- Fixed internal gear of a 6:1 planetary stage in a robot joint.
- z = 0 is the joint's mounting face, rear negative.
- Three planets, 36 teeth, module 0.5, 20°, on a 13.5 mm radius, z −7.6 to −16.6. They slide in from the rear. The sun has 18 teeth.
- Aluminium housing: 52.2 mm bore, with half-round keyways for three 3 × 8 mm dowels at radius 26.1, 0, 120 and 240°.
- In front, at z −6.5, stands a 40 × 52 mm ball bearing; touch only its outer ring, outside 48.2 mm.
- Behind, a cap pushes on the gear at z −17.2.
- Peak load 457 N at each planet, 30.8 N m in all, in both directions. Greased; the housing reaches about 65 °C.
- Free play at the output must stay under 12 arcmin.
- Make 1,500 a year.

With 18 + 2 × 36 = 90 teeth the gear meshes with all three planets. A thin ring like this would go out of round in a quench. I therefore buy 42CrMo4 tube already tempered to 30 HRC, turn it, mill the keyways and broach the teeth last.

The outside is 52.26 mm, 0.06 mm of grip in the housing. Aluminium grows away from steel as it warms, so the three dowels carry the torque if the grip eases: 30.8/(3 × 0.0261) = 393 N each. Their keyways are 3.06 mm wide, which leaves 0.06 mm in the gear and 0.06 mm in the housing. If the gear slipped that far, the output would move 0.12/26.1 × 5/6 = 0.0038 rad, or 13 arcmin, which is over the limit by itself. So the gear and its dowels go in with retaining compound, which fills those gaps. About 3 mm of steel stands behind the tooth roots, and 1.4 mm behind a keyway.

The front face is relieved by 0.7 mm inside 48.6 mm, so it presses on the bearing's outer ring alone. The teeth are 10 mm long behind that, and cover the planets fully. They are chamfered 0.4 mm at the rear, where the planets slide in, and thinned by 0.015 mm for running play.

Sharp corners at the tooth roots are where a load that reverses can start cracks. The broach's teeth therefore have a 0.1 mm radius at their tip corners. It begins 23.06 mm from the axis, and the planets' tips reach 13.5 + 9.5 = 23.0 mm, so they clear it.

The model, in CadQuery:

```python
"""Ring gear. Cut from steel that is bought tempered to 30 HRC, so no quench follows the broach; at peak its flanks bear 620 of 750 MPa, its roots 280 of 580."""

from math import acos, cos, degrees, dist, radians, sin, tan
import cadquery as cq

RING_PRESS = 0.06  # grip in the housing, on the diameter
LEAD_IN = 0.3
OUTPUT_BEARING = (40, 52, 7)  # 6808
OUTPUT_BEARING_Z = 0.5
LIP_RELIEF_D = 48.6
MODULE, PRESSURE_ANGLE = 0.5, 20
RING_BACKLASH = 0.015
ROOT_FILLET = 0.35  # in modules
BROACH_CORNER = 0.1  # radius at the broach's tip corners, which rounds the ring's tooth roots
RING_TEETH = 90
TOOTH_LEAD = 0.4
RING_D, RING_FRONT_Z, RING_REAR_Z, RING_RELIEF = 52.2, OUTPUT_BEARING_Z - OUTPUT_BEARING[2], -17.2, 0.7
KEYWAY_D = 3.06
RING_KEY_L = 8
RING_KEY_ANGLES = (0, 120, 240)
KEY_SUNK = 0.1


def polar(r, angle):
    return r * cos(radians(angle)), r * sin(radians(angle))


def circle_of(r, angles):
    return [polar(r, a) for a in angles]


def chamfered(profile):
    """A turned profile's (diameter, z) points; a third number chamfers that corner."""
    points = []
    for k, (d, z, *size) in enumerate(profile):
        if not size:
            points.append((d, z))
            continue
        for other in (profile[k - 1], profile[(k + 1) % len(profile)]):
            share = size[0] / dist((d / 2, z), (other[0] / 2, other[1]))
            points.append((d + (other[0] - d) * share, z + (other[1] - z) * share))
    return points


def section(profile):
    """The half section of a turned piece."""
    return cq.Workplane("XZ").polyline([(d / 2, z) for d, z in chamfered(profile)]).close()


def gear_outline(teeth, thinning, tip=1, root=1.25, module=MODULE):
    """Involute spur teeth, one of them centred on +x; tip and root in modules from the pitch circle."""
    pitch_r = module * teeth / 2
    base_r, tip_r, root_r = pitch_r * cos(radians(PRESSURE_ANGLE)), pitch_r + tip * module, pitch_r - root * module

    def roll(r):
        pressure = acos(min(base_r / r, 1))
        return degrees(tan(pressure) - pressure)

    def flank(r, side, middle):
        return polar(r, middle + side * (90 / teeth - degrees(thinning / pitch_r) / 2 + roll(pitch_r) - roll(r)))

    fillet_r, step = root_r + ROOT_FILLET * module, 360 / teeth
    middle_r = (fillet_r + tip_r) / 2
    outline = cq.Workplane("XY").moveTo(*flank(fillet_r, -1, 0))
    for middle in (k * step for k in range(teeth)):
        outline = (
            outline.threePointArc(flank(middle_r, -1, middle), flank(tip_r, -1, middle))
            .threePointArc(polar(tip_r, middle), flank(tip_r, 1, middle))
            .threePointArc(flank(middle_r, 1, middle), flank(fillet_r, 1, middle))
            .threePointArc(polar(root_r, middle + step / 2), flank(fillet_r, -1, middle + step))
        )
    return cq.Face.makeFromWires(outline.close().val())


RING_BORE = MODULE * (RING_TEETH - 2)
RING_OUTSIDE = [(RING_D + RING_PRESS, RING_FRONT_Z, 0.5), (RING_D + RING_PRESS, RING_REAR_Z, LEAD_IN)]
RING_INSIDE = [(RING_BORE, RING_REAR_Z, TOOTH_LEAD), (RING_BORE, RING_FRONT_Z - RING_RELIEF), (LIP_RELIEF_D, RING_FRONT_Z - RING_RELIEF), (LIP_RELIEF_D, RING_FRONT_Z)]


def ring_broach():
    """The broach's section: its teeth are the ring's gaps, with rounded tip corners, and its roots lie clear of the bore."""
    broach = gear_outline(RING_TEETH, -RING_BACKLASH, tip=1.25, root=1.5)
    return broach.fillet2D(BROACH_CORNER, [v for v in broach.Vertices() if v.Center().Length > MODULE * RING_TEETH / 2])


broach = cq.Solid.extrudeLinear(ring_broach(), cq.Vector(0, 0, RING_FRONT_Z - RING_REAR_Z))
keyways = (
    cq.Workplane("XY", origin=(0, 0, RING_REAR_Z))
    .pushPoints(circle_of(RING_D / 2, RING_KEY_ANGLES))
    .circle(KEYWAY_D / 2)
    .extrude(KEY_SUNK + RING_KEY_L)
)

result = (
    section(RING_OUTSIDE + RING_INSIDE)
    .revolve(360, (0, 0, 0), (0, 1, 0))
    .cut(cq.Workplane(obj=broach).translate((0, 0, RING_REAR_Z)))
    .cut(keyways)
)
```
